- Covers the upper part of a spinning round blade and comes off by hand for cleaning.
- Datum: blade centre and its front face.
- Blade: 140 mm across. Its clamp stands 4.5 mm in front of the face.
- At least 40 mm of the blade's lower side must stay free to cut.
- A fixed guard lies behind. Its base is 12 mm behind the face, its side flanges are 150 mm apart outside, and its top is 74 mm above centre.
- Each side flange has an M4 thread, 47 mm above centre and 2 mm behind the face, for a hand screw.
- A safety magnet, 23 × 14 × 6 mm, sits inside the front, 57 mm aside and 63 mm above centre, with its back level with the blade's face.
- Fat, meat juice, detergent.
- 150 a year.

The magnet sets the depth. It is 6 mm thick and its back is level with the blade's face, so the cover's front lies 6 mm ahead. That clears the blade's clamp by 1.5 mm.

The cover is a shallow box, open at the back and below. Its sides are 150.5 mm apart inside and slide over the guard's flanges, and its top is 75 mm above centre. The cover thus stays 5 mm from the blade's rim at the top and 5.25 mm at the sides. Sides and top reach back 18 mm, as far as the guard's base, so no wide gap faces the rim.

The sides have 0.25 mm of play on each flange. Folding can put either part a few tenths out, and a cover 150 mm wide inside, with no play, would then jam instead of sliding on by hand. The hand screws draw the sides in.

The front ends 25 mm below centre, which leaves 45 mm of blade for cutting. The lower rear corners of the sides are cut off at a slant.

One blank of 1.52 mm 304 with three folds makes it, passivated afterwards. The folds leave a slit of 0.2 mm at each of the two upper corners, which would hold fat and meat juice. Both are still open in the model and must be welded shut and ground smooth before the cover is passivated. A 4.5 mm hole in each side takes the hand screw.

The model, in FreeCAD:

```python
"""Blade cover."""

import FreeCAD as App
import Part
from FreeCAD import Vector

SKIN = 1.52
CLEARANCE = {3: 3.4, 4: 4.5, 4.2: 4.5, 5: 5.5, 6: 6.6, 8: 9}
GUARD_W, GUARD_X, GUARD_V = -12, 75, (-43, 74)  # w runs along the spindle from the blade's face, v up the blade


def plate(points, metal):
    """A flat piece of sheet, from its outline on one face."""
    return Part.Face(Part.makePolygon(points + points[:1])).extrude(metal)


def flange(a, b, reach):
    """The facet that hangs on the edge from a to b."""
    return [a, b, b + reach, a + reach]


def bend_radius(t):
    return t if t < 3 else 1.25 * t


def bend(a, b, r, hinge):
    """A square bend down from the top sheet's edge from a to b, with r on the inside."""
    points = flange(a, b, Vector(0, 0, SKIN))
    section = Part.Face(Part.makePolygon(points + points[:1]))
    return section.revolve(a - Vector(0, 0, r), hinge, 90)


COVER_SCREW_AT = (47, -2)  # v, w

x, v0, v1, w = GUARD_X + 0.25, -25, GUARD_V[1] + 1, 6  # the sides have 0.25 of play on each of the guard's flanges
r = bend_radius(SKIN)
gap = 0.15  # the corners between the end and the sides are left open for the weld
relief = 0.6 * SKIN  # the bends stop short of the corners
xb, vb, wb = x - r, v1 - r, w - r  # where the bends start and end

# top
top = plate(flange(Vector(-xb, v0, w), Vector(xb, v0, w), Vector(0, vb - v0, 0)), Vector(0, 0, SKIN))

# end
end = plate(flange(Vector(-x + gap, v1, wb), Vector(x - gap, v1, wb), Vector(0, 0, GUARD_W - wb)), Vector(0, SKIN, 0))
solids = [end, bend(Vector(-xb + relief, vb, w), Vector(xb - relief, vb, w), r, Vector(-1, 0, 0))]

# sides
for side in (-1, 1):
    outline = [(v0, wb), (v1 - gap, wb), (v1 - gap, GUARD_W), (v0 + 8, GUARD_W), (v0, GUARD_W + 6)]
    solids.append(plate([Vector(side * x, v, z) for v, z in outline], Vector(side * SKIN, 0, 0)))
    solids.append(bend(Vector(side * xb, v0, w), Vector(side * xb, vb - relief, w), r, Vector(0, side, 0)))

cover = top.multiFuse(solids).removeSplitter()

# screw holes
hole = Part.makeCylinder(CLEARANCE[4] / 2, 2 * x + 4, Vector(-x - 2, *COVER_SCREW_AT), Vector(1, 0, 0))

result = cover.cut(hole)
Part.show(result)
```
